Lamps under the arms keep a toy quadcopter visible at dusk. Each sits on a small board in a trough, and this part closes the trough and holds the board in.

From the centre of the trough's roof, with z up:
- Trough: 25 x 6.6 mm at the roof, slightly wider below; the arm's underside is at z -2.9, and up to 2 mm lower at one end.
- Lamp board: 20 x 6.2 x 0.8 mm, lying against the roof, with one LED facing down. It has no other fixing.
- At both ends a slot, 2.8 mm wide at the roof and 2.3 mm at its top, leads up to a shelf at z 4.6; its end face is 12.5 mm from the centre, and the face opposite, where the arm bends inward, 10.5 mm.
- Light must pass; grass must not.
- Fitted by hand from below.
- Production: 400,000 a year.

One piece has to be window, clamp and fastener. Unpigmented PP lets light through and bends enough for snap arms; a clear but brittle plastic would risk cracking there.

It is a moulded bowl with 0.8 mm walls, 24.7 x 6.4 mm at its rim. The rim's long sides lie under the board's edges and keep it within 0.2 mm of the roof, so the board needs no screws. The bowl stands 1.8 mm below most of the arm, which leaves 3.1 mm inside for the LED, and its edges are rounded by 1.6 mm.

An arm at each end rises 5.6 mm to a 0.7 mm barb. Going in, it bends by 0.55 mm: 1.5 x 0.8 x 0.55 / 5.6² = 2.1% strain. The arms narrow toward their tips to match the slots. The barbs sit 0.2 mm above their shelves, so they always click home.

CAD program (build123d, mm):

```python
"""Light cover. z = 0 lies 5.1 mm above the trough's roof, from which the brief counts."""

import math
from build123d import *

DRAFT, SHUT = 1.5, 3  # degrees; the second where steel shuts on steel
KEEL = 8
BARB = 0.7
CATCH_PLAY = 0.2
RIM_R = 78
TROUGH_L = 25
TROUGH_W = 6.6
TROUGH_ROOF = -5.1
LAMP_T = 0.8
LENS_WALL, LENS_FOOT, LENS_CATCH, LENS_HOOK_W = 0.8, -9.8, -0.5, 2.6


def slope(degrees):
    return math.tan(math.radians(degrees))


def tapered(outline, wide, narrow, angle=DRAFT):
    """An outline drawn from one height to another, leaning in by angle."""
    face = outline.faces()[0].moved(Location((0, 0, wide)))
    face = face if face.normal_at().Z * (narrow - wide) > 0 else -face
    return Solid.extrude_taper(face, (0, 0, narrow - wide), angle) if angle else Solid.extrude(face, (0, 0, narrow - wide))


def oblong(length, width, radius=0, at=(0, 0)):
    with BuildSketch() as outline:
        with Locations(at):
            RectangleRounded(length, width, radius) if radius else Rectangle(length, width)
    return outline.sketch


def prism(corners, width, plane=Plane.XZ):
    """A polygon in a plane, drawn out to both sides."""
    face = Face(Wire.make_polygon([plane.from_local_coords((a, b, -width / 2)) for a, b in corners]))
    return Solid.extrude(face, plane.z_dir * width)


def hook(face, thick, root, catch, barb=BARB):
    """Section of a snap arm whose outer face lies at face, with its barb outward."""
    land = catch + CATCH_PLAY
    lean = (land - root) * slope(0.6)
    return [(face - thick, root), (face, root), (face + lean, land), (face + barb, land), (face + barb, land + 0.5), (face, land + 1.6), (face - thick + 1.4 * lean, land + 1.6)]


def wedge(width, root, tip, plane):
    """A long slab square to a plane, width across at root, that narrows toward tip."""
    half, less = width / 2, abs(tip - root) * slope(SHUT)
    return prism([(-half, root), (half, root), (half - less, tip), (less - half, tip)], 4 * RIM_R, plane)


def light_bowl(inset):
    top = TROUGH_ROOF - LAMP_T
    bowl = tapered(oblong(TROUGH_L - 0.3 - 2 * inset, TROUGH_W - 0.2 - 2 * inset, 1.9 - inset), top, LENS_FOOT + inset)
    return bowl.fillet(1.6 - inset, bowl.faces().sort_by(Axis.Z)[0].edges())


def light_hooks(section):
    arm = (prism(section, TROUGH_W) & wedge(LENS_HOOK_W, -KEEL, 2, Plane.YZ)).solid()
    return [arm, arm.mirror(Plane.YZ)]


with BuildPart() as cover:
    add(light_bowl(0))
    add(light_bowl(LENS_WALL), mode=Mode.SUBTRACT)
    add(light_hooks(hook(TROUGH_L / 2 - 0.15, LENS_WALL, TROUGH_ROOF - LAMP_T, LENS_CATCH)))

result = cover.part
```
